- Job: hot face of a wire bonder's vacuum chuck. Datum: centre of the wafer face, +X towards the wafer's flat.
- Wafer: glass, 150 mm, flat 57.5 mm long at x = 69.3. Hold-down 90 N at 50 kPa suction.
- Bond sites, 7.5 mm square, to be backed by metal: centre; x = 60.3; x = −65.5; y = ±65.5.
- Single-die attachment: four M3 at 45° and dowels 4 and 6 mm at y = ∓15, all on a 30 mm circle; 3 mm centre port. Other suction closable.
- Below: heater block 44 × 90 mm, two 4 mm dowels at y = ±28 standing 4 mm proud, four M4 screws at (±14.5, ±37.5) entering 9.75 mm.
- Suction plug from +X: M8 × 1, 11.5 mm flange, 16.5 mm long, O-ring in a 9 mm bore.
- Room: inside a 165 mm ring.
- 160 °C, even within ±5 °C, flat within 0.05 mm.
- Holes at most 12 diameters deep. 20 a year.

Aluminium carries heat to the rim with a drop of roughly 2 K; stainless would lose 15 K or more. The blank is turned to 156 mm and stress relieved. A fence 1.5 mm high locates the wafer but stops the face being lapped, so the underside is lapped and the face finish milled from it. Nickel plating follows.

Seven rings and four spokes, 1 mm wide 60° vees, give about 2,180 mm², or 109 N. The sixth ring is broken for 12° at each outer bond site. The centre site keeps the attachment's port under it.

The side bore is 7 mm across and 76.5 mm long, 10.9 diameters. It lies 7 mm down, which leaves 2.1 mm of metal between the port's thread and the groove above it. Two ring feeds are M3, to take plugs. At 18 mm thick, the platen holds the port's 12 mm spot face, and the M4 holes from below stop 4.5 mm short of the face.

The model, in build123d:

```python
"""Platen."""

from math import radians, tan
from build123d import *

EDGE = 0.4  # edge break
CORE = {2.5: 2.05, 3: 2.5, 4: 3.3, 5: 4.2, 6: 5}  # tap drills
REAM_ROOM = 1
REAM_STOCK = 0.2
PLATEN_D, FLAT_X = 156, 74.5
PLATEN_T = 18
FENCE_X, FENCE_L, FENCE_H = 69.3, 66, 1.5  # stop for the wafer's flat
GROOVE_W = 1
GROOVE_ANGLE = 60  # vee section
RING_FIRST, RING_PITCH = 21.5, 8.5
RINGS = [RING_FIRST + i * RING_PITCH for i in range(5)]
BROKEN_R, BROKEN_GAP = RINGS[-1] + RING_PITCH, 12  # degrees left solid under each outer die site
OUTER_R, OUTER_FLAT_X = 71.5, 66.5  # the last ring follows the wafer's flat
SPOKES, SPOKE_START = 4, 45
DIE, DIE_R, DIE_AT_FLAT, MARK_W = 7.5, 65.5, 60.3, 0.4  # engraved squares to set the die sites by
DIE_SITES = [(0, 0), (DIE_AT_FLAT, 0), (0, DIE_R), (-DIE_R, 0), (0, -DIE_R)]
GUIDE_R, GUIDE_GAP = 75.3, 52  # engraved line to centre the wafer by; degrees left out at the fence
FEED_D, RING_FEEDS = 3, [(RINGS[1], 0), (RINGS[3], 0)]  # the rings' feeds are M3, to be plugged for single dies
SEAT_R = 15  # four M3 and two H7 dowel holes for a single-die attachment
DOWELS = {4: (0, -SEAT_R), 6: (0, SEAT_R)}
SEAT_TAP, SEAT_DRILL, DOWEL_DEPTH = 7, 9, 8  # depths
PORT_DROP, PORT_MOUTH = 7, 12
PORT_M, PORT_PITCH, PORT_TAP, PORT_SEAT = 8, 1, 18, 2  # side port M8 x 1 under a spot face
SEAL_D, SEAL_W, SEAL_MOUTH = 9, 2.2, 9.5  # bore for the O-ring
PASSAGE_D, PASSAGE_DEPTH = PORT_M - PORT_PITCH, FLAT_X + 2
PLATEN_TAP, PLATEN_DRILL = 11, 13.5
PIN_D = 4
PIN_L = 12
PIN_PITCH = 56
PIN_SLIP = PIN_D + 0.04
BARRIER_X = 14.5
BARRIER_Y = 37.5
DOWN = (Align.CENTER, Align.CENTER, Align.MAX)


def points(pattern):
    return [(place.position.X, place.position.Y) for place in pattern]


SEAT_SCREWS = points(PolarLocations(SEAT_R, SPOKES, SPOKE_START))
PLATEN_SCREWS = points(GridLocations(2 * BARRIER_X, 2 * BARRIER_Y, 2, 2))
PINS = points(GridLocations(0, PIN_PITCH, 1, 2))


def flatted_disc(radius, flat_x):
    with BuildSketch() as disc:
        Circle(radius)
        split(bisect_by=Plane.YZ.offset(flat_x), keep=Keep.BOTTOM)
    return disc.sketch


def vee_depth(width):
    return width / 2 / tan(radians(GROOVE_ANGLE / 2))


def vee_groove(path, width=GROOVE_W):
    with BuildPart() as groove:
        with BuildSketch(Plane(path @ 0, x_dir=(0, 0, -1), z_dir=path % 0)):
            Polygon((0, -width / 2), (vee_depth(width), 0), (0, width / 2), align=None)
        sweep(path=path, transition=Transition.RIGHT)
    return groove.part


outline = flatted_disc(PLATEN_D / 2, FLAT_X)
rings = [vee_groove(Wire.make_circle(radius)) for radius in RINGS]
rings.append(vee_groove(flatted_disc(OUTER_R, OUTER_FLAT_X).wire()))
rings.append(vee_groove(CenterArc((0, 0), GUIDE_R, GUIDE_GAP / 2, 360 - GUIDE_GAP), MARK_W))
arc = vee_groove(CenterArc((0, 0), BROKEN_R, BROKEN_GAP / 2, 360 / SPOKES - BROKEN_GAP))
spoke = vee_groove(Line((RING_FIRST, 0), (OUTER_R, 0)))
mark = vee_groove(Wire.make_rect(DIE, DIE), MARK_W)
with BuildPart() as platen:
    extrude(outline, -PLATEN_T)
    chamfer(platen.edges().filter_by(GeomType.CIRCLE), EDGE)
    with BuildSketch(Plane.XY.offset(-EDGE)):  # fence
        with Locations((FENCE_X, 0)):
            Rectangle(PLATEN_D / 2 - FENCE_X, FENCE_L, align=(Align.MIN, Align.CENTER))
        add(outline, mode=Mode.INTERSECT)
    extrude(amount=EDGE + FENCE_H)
    chamfer(platen.edges().group_by(Axis.Z)[-1].sort_by(Axis.X)[-3:], EDGE)
    add(rings, mode=Mode.SUBTRACT)
    with PolarLocations(0, SPOKES):
        add(arc, mode=Mode.SUBTRACT)
    for side in -1, 1:  # round ends of the broken ring
        with PolarLocations(BROKEN_R, SPOKES, side * BROKEN_GAP / 2):
            Cone(0, GROOVE_W / 2, vee_depth(GROOVE_W), align=DOWN, mode=Mode.SUBTRACT)
    with PolarLocations(0, SPOKES, SPOKE_START):
        add(spoke, mode=Mode.SUBTRACT)
    with Locations(DIE_SITES):
        add(mark, mode=Mode.SUBTRACT)
    with Locations(Pos(FLAT_X, 0, -PORT_DROP) * Rot(Y=90)):  # side port and radial passage
        CounterBoreHole(PORT_M / 2, PORT_MOUTH / 2, PORT_SEAT, PORT_TAP)
        with Locations((0, 0, -PORT_SEAT)):
            CounterSinkHole(SEAL_D / 2, SEAL_MOUTH / 2, SEAL_W, 60)
        Hole(PASSAGE_D / 2, PASSAGE_DEPTH)
    with Locations((0, 0), *RING_FEEDS):
        Hole(FEED_D / 2, PORT_DROP)
    with Locations(SEAT_SCREWS):
        Hole(3 / 2, SEAT_TAP)
        Hole(CORE[3] / 2, SEAT_DRILL)
    for d, place in DOWELS.items():
        with Locations(place):
            Hole(d / 2, DOWEL_DEPTH)
            Hole((d - REAM_STOCK) / 2, DOWEL_DEPTH + REAM_ROOM)
    with Locations(Pos(Z=-PLATEN_T) * Rot(X=180)):
        with Locations(PLATEN_SCREWS):
            Hole(4 / 2, PLATEN_TAP)
            Hole(CORE[4] / 2, PLATEN_DRILL)
        with Locations(PINS):
            Hole(PIN_SLIP / 2, PIN_L / 2)
            Hole((PIN_D - REAM_STOCK) / 2, PIN_L / 2 + REAM_ROOM)

result = platen.part
```
